A lamp tower is lifted by its wire guard, which comes in two halves, and this part gathers the pull at the foot of one half. Twelve 3.2 mm stainless uprights, every 15 degrees, are welded to its outside; their inner faces lie 148.5 mm from the axis, and welds sink by 0.2 mm. Three wire eyes, at -75, -15 and 45 degrees from the half's middle and in the same plane, are welded on too and hook under fixed screws. At proof load the half carries 350 N. Inside is a deck of 146 mm radius, and the lamps' glass begins 29 mm above the lowest level that this part can take. An M3 screw, 2.2 degrees before one end of the half circle, ties it to the other half through a 4 mm splice. UV-C and disinfectant reach it; 400 a year.

Past its last eye this part overhangs by 45 degrees, or 116 mm. Without help from the splice, 350 / 4 = 88 N bends it there with 88 x 58 = 5.1 N m. There are only 2.5 mm between deck and uprights, so I stand flat bar on edge: 2 by 12 mm gives 48 mm³ of section modulus and about 106 MPa. A ring of 4 mm wire has 6.3 mm³ and would reach 810 MPa, beyond the 215 MPa yield of welded 304.

It is 304, like the uprights, laser-cut as a strip and rolled to a 146.7 mm inner radius. That clears the deck by 0.7 mm and lets the uprights sink in by 0.2 mm. The 12 mm height stays below the lamps' glass and gives the eyes a long weld.

The arc is 179 degrees, which leaves a gap to the other half. An M3 thread at mid-height, near one end, takes the splice's screw, and electropolishing cleans the welds.

The part in FreeCAD (millimetres):

```python
"""Cage strap."""

from math import cos, radians, sin

import FreeCAD as App
import Part
from FreeCAD import Vector


def polar(radius, angle, z=0):
    return Vector(radius * cos(radians(angle)), radius * sin(radians(angle)), z)


HALF_ARC = 179
STRAP_T = 2
STRAP_H = 12
STRAP_BORE = 146.7
SPLICE_SCREW = -2.2
SPLICE_BORE = STRAP_BORE + STRAP_T


def sector(inner, outer, start, end):
    """Part of a ring, between two angles."""
    middle = (start + end) / 2
    far = Part.Arc(polar(outer, start), polar(outer, middle), polar(outer, end))
    near = Part.Arc(polar(inner, end), polar(inner, middle), polar(inner, start))
    return Part.Face(Part.Wire([
        far.toShape(),
        Part.makeLine(polar(outer, end), polar(inner, end)),
        near.toShape(),
        Part.makeLine(polar(inner, start), polar(outer, start)),
    ]))


# The lowest ring is flat bar on edge, which takes the lift from the uprights to the eyes
strap = sector(STRAP_BORE, STRAP_BORE + STRAP_T, -HALF_ARC / 2, HALF_ARC / 2).extrude(Vector(0, 0, STRAP_H))
hole = Part.makeCylinder(
    1.5,
    3 * STRAP_T,
    polar(SPLICE_BORE + STRAP_T, 90 + SPLICE_SCREW, STRAP_H / 2),
    polar(-1, 90 + SPLICE_SCREW),
)

result = strap.cut(hole)
Part.show(result)
```
